- The link between shoulder and elbow of a SCARA robot with 20 kg payload and 800 mm reach; 400 a year.
- Datum: shoulder axis and underside; y runs to the elbow, at y = 350.
- Shoulder flange, from below: 118 mm, seated at z = 2; sixteen M5 on a 100 mm circle, first at 11.25° from x.
- Elbow gear, from above: 90 mm, seated at z = 100; eight M10 on a 68 mm circle, first at 22.5°.
- Both sets of screws are tightened from inside the arm.
- Stops: two M12 screws on top at (±23, 222). Below, a lug with two M8 on an 80 mm radius, ±7.5° from y; it is an arc 18 mm wide, reaches ±19° from y and is sunk 3 mm.
- Covers: a hatch opposite each seat, with four M5 at (±71, ±64) from that axis; a sheet on each end, with four M5 at x = ±79, 8.5 mm from underside and top.
- Elbow's zero: a 6 mm gauge pin goes up through the arm at (17.5, 416) into the forearm.
- A fixed post, 26 mm wide, stands 147 mm behind the shoulder axis; clear it to ±135°.
- Loads: up to 580 N m tilt, 304 N m drive torque.
- The two axes must be parallel without shimming.

A closed box suits tilt and twist, and extruding it in 6063 leaves only faces, seats, openings and holes to cut.

The seats set the height at 102 mm. The width is 180 mm, which clears the post. Both decks are 11 mm thick for seats and threads; the crowned sides are 4.5 mm. Three 4 mm webs tie the decks together, and both screw circles straddle the middle one.

Counting the decks alone, I = 2 × 172 × 11 × 45.5² = 7.8 million mm⁴. As a plain beam the arm lowers a 20 kg tool by about 0.05 mm. Bending of the decks at the seats raises my estimate to 0.2 mm, to be tested.

A 110 mm opening opposite each seat lets the screws and tools in.

For parallel axes, the underside is faced first, over four sunk fixture bolts. The shoulder seat is cut in that set-up, and the arm lies on that face while the elbow seat is cut.

The model, in CadQuery:

```python
"""Inner arm."""

import math
import cadquery as cq

ARM = 350
PITCH = {3: 0.5, 4: 0.7, 5: 0.8, 6: 1, 8: 1.25, 10: 1.5, 12: 1.75}
CORE = {3: 2.5, 4: 3.3, 5: 4.2, 6: 5, 8: 6.8, 12: 10.2}
CLEAR = {3: 3.4, 4: 4.5, 5: 5.5, 6: 6.6, 8: 9, 10: 11}
LEAD_IN = 0.5
TIE_D = 6.6
STOP_TRACK_R = 80
LUG_W = 18
LUG_SUNK = 3
LUG_R = 3
LUG_PLAY = 0.05
LUG_ANGLE = 19
LUG_SCREW_ANGLE = 7.5
ARM_H = 102
ARM_HALF = 86
ARM_CROWN = 4
ARM_R = 5
ARM_TAIL = 83
ARM_NOSE = 75
ARM_DECK, ARM_SIDE, ARM_INNER_R, ACCESS_D, OUTPUT_SUNK = 11, 4.5, 13, 110, 2
WEB_X, WEB_T, WEB_R = 60, 4, 2.5  # three webs tie the decks together at both reducers
END_SCREWS = [(x, z) for x in (-79, 79) for z in (8.5, ARM_H - 8.5)]
HATCH_SCREWS = [(x, y) for x in (-71, 71) for y in (-64, 64)]
ELBOW_STOPS = [(x, 222) for x in (-23, 23)]
ZERO_PIN = (17.5, 66)
ZERO_PIN_D = 6
ARM_TIES = [(x, y) for x in (-48, 48) for y in (-56, ARM + 56)]  # it is bolted down through them to be milled
ARM_SINK = (16, 5)
OUTPUT_D = 90
OUTPUT_PCD = 68
OUTPUT_N = 8
OUTPUT_THREAD = 10
HAT_OUTPUT_PCD = 100
HAT_OUTPUT_N = 16
OUTPUT_FLANGE_D = 118

BOTTOM, TOP = cq.Plane.XY((0, 0, 0)), cq.Plane.XY((0, 0, ARM_H))
TAIL, NOSE = cq.Plane.XZ((0, -ARM_TAIL, 0)), cq.Plane.XZ((0, ARM + ARM_NOSE, 0))


def ring(pcd, count, start=0):
    """Points on a bolt circle."""
    return on_circle(pcd, [start + 360 * k / count for k in range(count)])


def on_circle(pcd, angles):
    return [(pcd / 2 * math.cos(math.radians(a)), pcd / 2 * math.sin(math.radians(a))) for a in angles]


def shifted(points, dx, dy=0):
    return [(x + dx, y + dy) for x, y in points]


LUG_SCREWS = on_circle(2 * STOP_TRACK_R, (90 - LUG_SCREW_ANGLE, 90 + LUG_SCREW_ANGLE))
HAT_OUTPUT_SCREWS, OUTPUT_SCREWS = ring(HAT_OUTPUT_PCD, HAT_OUTPUT_N, 180 / HAT_OUTPUT_N), ring(OUTPUT_PCD, OUTPUT_N, 180 / OUTPUT_N)  # astride the middle web


def bore(plane, points, d, depth):
    """Cylinders to cut; a negative depth runs against the plane's normal."""
    return cq.Workplane(plane).pushPoints(points).circle(d / 2).extrude(depth)


def tap(plane, points, m, depth):
    """A blind thread, with its core hole two pitches deeper."""
    core_depth = depth + math.copysign(2 * PITCH[m], depth)
    return bore(plane, points, m, depth).union(bore(plane, points, CORE[m], core_depth))


def lead_in(plane, y, d, into):
    return cq.Solid.makeCone(
        d / 2 + LEAD_IN, d / 2 - 1, 1 + LEAD_IN,
        cq.Vector(0, y, plane.origin.z), cq.Vector(0, 0, into),
    )


def arm_bar(half, bottom, top, crown, r):
    """A bar with crowned sides, as long as the arm."""
    return (
        cq.Workplane(TAIL)
        .moveTo(-half, bottom)
        .lineTo(half, bottom)
        .threePointArc((half + crown, ARM_H / 2), (half, top))
        .lineTo(-half, top)
        .threePointArc((-half - crown, ARM_H / 2), (-half, bottom))
        .close()
        .extrude(-(ARM_TAIL + ARM + ARM_NOSE))
        .edges("|Y")
        .fillet(r)
    )


def arm_extrusion():
    """The extrusion: thick decks for the reducers, three webs between them, thin crowned sides."""
    webs = (
        cq.Workplane(TAIL)
        .pushPoints([(x, ARM_H / 2) for x in (-WEB_X, 0, WEB_X)])
        .rect(WEB_T, ARM_H)
        .extrude(-(ARM_TAIL + ARM + ARM_NOSE))
    )
    cells = (
        arm_bar(ARM_HALF + ARM_CROWN / 2 - ARM_SIDE, ARM_DECK, ARM_H - ARM_DECK, ARM_CROWN / 2, ARM_INNER_R)
        .cut(webs)
        .edges("|Y")
        .filter(lambda e: abs(e.Center().x) < WEB_X + WEB_T)
        .fillet(WEB_R)
    )
    return arm_bar(ARM_HALF, 0, ARM_H, ARM_CROWN, ARM_R).cut(cells)


def lug(height, play=0):
    """The stop lug, an arc on +y; play enlarges it to the lug's pocket."""
    half = LUG_ANGLE + math.degrees(play / STOP_TRACK_R)
    inner, outer = (
        on_circle(2 * STOP_TRACK_R + s * (LUG_W + 2 * play), (90 - half, 90, 90 + half)) for s in (-1, 1)
    )
    return (
        cq.Workplane("XY")
        .moveTo(*inner[0])
        .threePointArc(inner[1], inner[2])
        .lineTo(*outer[2])
        .threePointArc(outer[1], outer[0])
        .close()
        .extrude(height)
        .edges("|Z")
        .fillet(LUG_R + play)
    )


pin = shifted([ZERO_PIN], 0, ARM)
arm = arm_extrusion()
for seat, hatch, into, y, d, holes, m in ((BOTTOM, TOP, 1, 0, OUTPUT_FLANGE_D, HAT_OUTPUT_SCREWS, 5),
                                          (TOP, BOTTOM, -1, ARM, OUTPUT_D, OUTPUT_SCREWS, OUTPUT_THREAD)):
    arm = (
        arm.cut(bore(seat, [(0, y)], d, into * OUTPUT_SUNK))
        .cut(lead_in(seat, y, d, into))
        .cut(bore(seat, shifted(holes, 0, y), CLEAR[m], into * ARM_DECK))
        .cut(bore(hatch, [(0, y)], ACCESS_D, -into * (ARM_DECK + 0.5)))
        .cut(bore(hatch, shifted(HATCH_SCREWS, 0, y), 5, -into * (ARM_DECK + 1)))
    )

arm = arm.cut(bore(TOP, ARM_TIES, TIE_D, -ARM_H)).cut(bore(BOTTOM, ARM_TIES, *ARM_SINK))
for x, y in ARM_TIES:  # the drill's point
    arm = arm.cut(
        cq.Solid.makeCone(ARM_SINK[0] / 2, 0, 0.3 * ARM_SINK[0], cq.Vector(x, y, ARM_SINK[1]), cq.Vector(0, 0, 1))
    )

arm = (
    arm.cut(bore(TOP, ELBOW_STOPS, 12, -ARM_DECK))
    .cut(bore(TOP, pin, ZERO_PIN_D, -ARM_DECK))
    .cut(bore(BOTTOM, pin, CLEAR[ZERO_PIN_D], ARM_DECK))
    .cut(lug(LUG_SUNK, LUG_PLAY))
    .cut(bore(BOTTOM, LUG_SCREWS, 8, ARM_DECK))
    .cut(tap(TAIL, END_SCREWS, 5, -10))
    .cut(tap(NOSE, END_SCREWS, 5, 10))
)

result = arm
```
